Design the driven link of a gripper finger. With its lower pivot as origin, it turns with a 3 mm pin between faces 17.8 mm apart; 42 mm above, a fingertip 12.3 mm wide over its bushes hangs on another 3 mm pin and pushes across the link with up to 60 N. The fingertip's heel, 11.4 mm wide, dips into the link up to 8.3 mm below that pin when the finger is fully open. A coupler, 3 mm thick and 5.5 mm wide, pulls down with up to 140 N on a 2.5 mm pin. That pin is 18 mm from the origin toward the gripper's centre, 6.5° above square to the link. The link holds all three pins fast, and they turn in its neighbours. A return spring lies round the lower pivot, 5.1 to 9.3 mm from the mid-plane, at least 7.6 mm inside and 9.3 mm outside, and its arm pushes up 12 mm from the pivot. The second finger is the first turned half round, but its spring stays at the rear. That makes 1,600 links yearly.

The spring changes flanks between the two fingers, so both flanks get a 7.2 mm hub and a 3 mm post at 12 mm radius. One link then fits either side.

It is milled from 7075-T6, reamed and anodised. The body is 17.5 mm wide, leaving 0.3 mm between the faces. The upper fork is 12.5 mm wide, which gives the fingertip 0.2 mm of play and leaves ears 2.5 mm thick.

Room for the coil narrows the link to 10 mm near the pivot. The shank is 6 mm thick there, so bending is at most 60 × 37.5 / (10 × 6² / 6) = 38 MPa. The alloy's large reserve is for collisions.

The lever is 10 mm wide and 6 mm deep, with a 3.4 mm gap for the coupler and 3.2 mm radii at its root. A 3 mm slot along the shank saves about 1 g.

The model, in build123d:

```python
"""Inner link."""

import math
from build123d import *

PIN_D = 3
LINK_L, LINK_W, EYE_D, BASE_EYE_D, EYE_BLEND_R = 42, 17.5, 7.5, 8.5, 6
INNER_T = 6
FORK_W = 12.5
FORK_R = 1.6
INNER_FORK = 9
SLOT_W, SLOT_Z = 3, (8.5, 29)
LEAD_IN = 0.3  # the chamfer at a seat's mouth
LEVER_L, LEVER_RISE, LEVER_W, LEVER_T, LEVER_ROOT_R, LEVER_FORK = 18, 6.5, 10, 6, 3.2, 5
COUPLER_T = 3
COUPLER_PIN_D = 2.5
COUPLER_GAP = COUPLER_T + 0.4
SPRING_HUB_D = 7.2
SPRING_ROOM_D = 11.2
POST_D = 3
LEVER_POST_R = 12


def polar(radius, angle, centre=(0, 0)):
    return centre[0] + radius * math.cos(math.radians(angle)), centre[1] + radius * math.sin(math.radians(angle))


LEVER_PIN, LEVER_POST = (polar(radius, 180 - LEVER_RISE) for radius in (LEVER_L, LEVER_POST_R))


def across(y):
    """The plane at y that faces -y, with x and z as its axes."""
    return Plane.XZ.offset(-y)


def rounded(*corners):
    """A polygon whose corners (x, y, radius) are rounded."""
    with BuildSketch() as shape:
        Polygon(*[corner[:2] for corner in corners], align=None)
        for x, y, *radius in corners:
            if radius:
                fillet(shape.vertices().sort_by_distance((x, y, 0))[0], radius[0])
    return shape.sketch


def seat(d, depth):
    """The sizes of a bore with a lead-in at its mouth."""
    return d / 2, d / 2 + LEAD_IN, depth, 90


def link_outline(thickness):
    """A shank that blends into an eye at each end."""
    with BuildSketch() as outline:
        Rectangle(thickness, LINK_L, align=(Align.CENTER, Align.MIN))
        Circle(BASE_EYE_D / 2)
        with Locations((0, LINK_L)):
            Circle(EYE_D / 2)
        fillet(outline.vertices().filter_by(lambda v: abs(abs(v.X) - thickness / 2) < 0.01), EYE_BLEND_R)
    return outline.sketch


def lever_outline():
    """The inner link's lever, with its root on the shank."""
    root = LEVER_T + LEVER_ROOT_R
    with BuildSketch() as outline:
        with Locations((LEVER_PIN[0] / 2, LEVER_PIN[1] / 2)):
            SlotCenterToCenter(LEVER_L, LEVER_T, rotation=-LEVER_RISE)
        Rectangle(INNER_T, root, align=(Align.CENTER, Align.MIN))
        fillet(outline.vertices().sort_by_distance((-INNER_T / 2, LEVER_T / 2, 0))[0], LEVER_ROOT_R)
        Circle(BASE_EYE_D / 2)
        fillet(outline.vertices().sort_by_distance((-BASE_EYE_D / 2, -LEVER_T / 2, 0))[0], LEVER_ROOT_R)
    return outline.sketch


def fork(depth):
    """The gap between a link's ears, across y and z."""
    return rounded((-FORK_W / 2, LINK_L - depth, FORK_R), (FORK_W / 2, LINK_L - depth, FORK_R), (FORK_W / 2, LINK_L + EYE_D), (-FORK_W / 2, LINK_L + EYE_D))


with BuildPart() as link:
    extrude(Plane.XZ * link_outline(INNER_T), LINK_W / 2, both=True)
    extrude(Plane.XZ * lever_outline(), LEVER_W / 2, both=True)
    extrude(Plane.YZ * fork(INNER_FORK), EYE_D, both=True, mode=Mode.SUBTRACT)
    with BuildSketch(Plane.YZ):
        with Locations((0, sum(SLOT_Z) / 2)):
            SlotOverall(SLOT_Z[1] - SLOT_Z[0], SLOT_W, rotation=90)
    extrude(amount=EYE_D, both=True, mode=Mode.SUBTRACT)
    # A hub and a post for the spring, on both sides so that one link serves both fingers
    for side in (-1, 1):
        with BuildSketch(Plane((0, side * LEVER_W / 2, 0), z_dir=(0, side, 0))):
            Circle(SPRING_ROOM_D / 2)
            Circle(SPRING_HUB_D / 2, mode=Mode.SUBTRACT)
        extrude(amount=LINK_W, mode=Mode.SUBTRACT)
    with Locations(Plane.XZ), Locations(LEVER_POST):
        Cylinder(POST_D / 2, LINK_W)
    with Locations((LEVER_PIN[0], 0, LEVER_PIN[1])):
        Box(2 * LEVER_FORK, COUPLER_GAP, 2 * LEVER_T, rotation=(0, LEVER_RISE, 0), mode=Mode.SUBTRACT)
    with Locations(across(-LINK_W / 2)), Locations((0, 0), (0, LINK_L)):
        CounterSinkHole(*seat(PIN_D, LINK_W))
    with Locations(across(-LEVER_W / 2)), Locations(LEVER_PIN):
        CounterSinkHole(*seat(COUPLER_PIN_D, LEVER_W))

result = link.part
```
